This part surrounds the copper lug inside a 24 kV connector and takes its voltage, so that the air beside the metal is free of field. The datum is where the bushing's axis (horizontal) and the cable's axis (vertical) cross.

The lug's palm sits at the datum, 41 mm wide and 10 thick, 12 at its neck, and comes in from below. Its 30 mm barrel runs from 31 to 90 below; from 52 down it is crimped, with ridges up to 37 across. In front, the bushing's socket is 44 across at 6.5 mm and widens by 1 mm in 9. Behind, the plug's socket is 40 across from 6.5 to 9.5 mm, then widens by 1 mm in 4. A cable adapter in a 42.5 mm bore reaches up to 98 below.

Insulating EPDM is injected round your part, inside an earthed skin 68 across horizontally and 66.5 vertically. Leave it 6 mm or more, for 125 kV impulse. We need 60,000 a year.

It has to conduct and cure to the insulation, so it is carbon-filled EPDM, injected on three cores. A sleeve 52 mm across, from 19 mm in front to 13 behind, covers the ends of both sockets. Below it a flat neck with 3 mm walls leads to a chamber 50 mm across. That leaves 8 mm of insulation.

The palm enters through a slot 13 by 40 mm. The slot is 1 mm narrower than the palm, so it centres it. On either side of the slot the bore closes to 28 mm round the 30 mm barrel, above the crimp, and there the screen picks up its voltage. Further down the bore is 38 mm, which clears the crimp.

The chamber runs on to 111 mm and so overlaps the adapter by 13 mm. An edge at any of the three ends would concentrate the field, so each is a rounded nose that lifts off the joint and lies in the insulation.

The model, in CadQuery:

```python
"""Inner screen."""

from math import radians, tan
import cadquery as cq

CONE_TIP, CONE_FOOT, CONE_LENGTH = 46, 56, 90
SHOULDER_D, SHOULDER_DEPTH = 70, 12
CONTACT_PROUD = 1.5
STRETCH, PLUG_STRETCH = 2, 3  # each socket is this much smaller across than what it seals on
LEAD_IN = 1 / tan(radians(30))  # length of a lead-in for each mm of its rise
PALM_W = 41
PALM_T = 10
BARREL_D = 30
BARREL_START = 46
HEIGHT = 201
FLOOR = PALM_T / 2 + CONTACT_PROUD  # floor of either socket
FOOT = -FLOOR - CONE_LENGTH
FRONT, REAR = FOOT - SHOULDER_DEPTH, 53
RECESS_D, RECESS_DEPTH = 59, 3.5  # rear mouth
ENTRY_MOUTH, ENTRY_D, ENTRY_DEPTH, LEG_BORE = 56, 54, 8, 42.5  # cable entry
ENTRY = [(0, -HEIGHT), (ENTRY_MOUTH / 2, -HEIGHT), (ENTRY_D / 2, LEAD_IN * (ENTRY_MOUTH - ENTRY_D) / 2 - HEIGHT), (ENTRY_D / 2, ENTRY_DEPTH - HEIGHT)]
FUNNEL_END = ENTRY_DEPTH + LEAD_IN * (ENTRY_D - LEG_BORE) / 2
SLEEVE_D, SLEEVE_FRONT, SLEEVE_REAR = 52, -19, 13
CHAMBER_D, CHAMBER_BORE, DOME, SEAT, CHAMBER_END = 50, 38, -52, -98, -111
THROAT_W, THROAT_WALL = PALM_W - 1, 3  # guides and centres the palm
FRONT_NOSE, REAR_NOSE, LEG_NOSE = 45, THROAT_W, LEG_BORE - 0.2
GRIP_D, GRIP_END = BARREL_D - STRETCH, -48  # grips the barrel above the crimp, and so takes its voltage
WASHER_T = 3.5
PLUG_AT = PALM_T / 2 + WASHER_T
PLUG_FOOT = 53
PLUG_NOSE = 1
PLUG_CONE = REAR - RECESS_DEPTH - PLUG_AT


def profile(*corners, axis="Z"):
    """A half section through corners (radius, along) or (radius, along, rounding)."""
    points = [c[:2] if axis == "Z" else c[1::-1] for c in corners]
    outline = cq.Sketch().polygon([*points, points[0]])
    for point, corner in zip(points, corners):
        if corner[2:]:
            outline = outline.reset().vertices(cq.NearestToPointSelector((*point, 0))).fillet(corner[2])
    return outline.reset()


def turned(*corners, axis="Z"):
    """The solid of revolution of that half section."""
    along = (0, 1, 0) if axis == "Z" else (1, 0, 0)
    return cq.Workplane("XZ").placeSketch(profile(*corners, axis=axis)).revolve(360, (0, 0, 0), along)


def nose(bore, outside, end, way):
    """Corners of a screen's end, rounded all over: it lifts off the socket's wall, and lies bedded in the insulation"""
    wall = (outside - bore) / 2
    return [(0, end - way * wall), (bore / 2, end - way * wall), (bore / 2, end, 0.4 * wall), (outside / 2, end, 0.55 * wall)]


def front_socket():
    """Grips the bushing's shoulder and cone."""
    r = (SHOULDER_D - STRETCH) / 2
    return turned((0, FRONT), (SHOULDER_D / 2, FRONT), (r, FRONT + LEAD_IN * STRETCH / 2, 3), (r, FOOT, 1), ((CONE_FOOT - STRETCH) / 2, FOOT, 2.5),
                  ((CONE_TIP - STRETCH) / 2, -FLOOR, 1), (0, -FLOOR), axis="X")


def rear_socket():
    """Takes the washer, the plug and the cap's skirt"""
    tip, foot = THROAT_W / 2, PLUG_AT + PLUG_CONE
    return turned((0, FLOOR), (tip, FLOOR), (tip, PLUG_AT + PLUG_NOSE), ((PLUG_FOOT - PLUG_STRETCH) / 2, foot, 0.5),
                  (RECESS_D / 2, foot), (RECESS_D / 2, REAR), (0, REAR), axis="X")


def cable_bore():
    """Takes the adapter through a funnel, the lug's barrel and, in the throat, its palm"""
    r, top = CHAMBER_BORE / 2, BARREL_D / 2 - BARREL_START
    bore = turned(*ENTRY, (LEG_BORE / 2, FUNNEL_END - HEIGHT, 5), (LEG_BORE / 2, SEAT),
                  (r, SEAT), (r, DOME), (GRIP_D / 2, GRIP_END, 2), (GRIP_D / 2, top, 10), (0, top))
    throat = (
        cq.Workplane("YZ")
        .moveTo(-THROAT_W / 2, SEAT)
        .lineTo(THROAT_W / 2, SEAT)
        .lineTo(THROAT_W / 2, 0)
        .threePointArc((0, THROAT_W / 2), (-THROAT_W / 2, 0))
        .close()
        .extrude(FLOOR, both=True)
    )
    return bore.union(throat)


def inner_screen_outside():
    """Sleeve, flat neck and domed chamber"""
    r = CHAMBER_D / 2
    sleeve = turned(*nose(FRONT_NOSE, SLEEVE_D, SLEEVE_FRONT, -1), *reversed(nose(REAR_NOSE, SLEEVE_D, SLEEVE_REAR, 1)), axis="X")
    neck = (
        cq.Workplane("XY")
        .rect(2 * (FLOOR + THROAT_WALL), THROAT_W + 2 * THROAT_WALL)
        .extrude(DOME)
        .edges("|Z")
        .fillet(5)
    )
    chamber = turned(*nose(LEG_NOSE, CHAMBER_D, CHAMBER_END, -1), (r, DOME + r, r - 2), (0, DOME + r))
    return sleeve.union(neck).union(chamber)


screen = inner_screen_outside()
for socket in (front_socket(), rear_socket(), cable_bore()):
    screen = screen.cut(socket)

result = screen
```
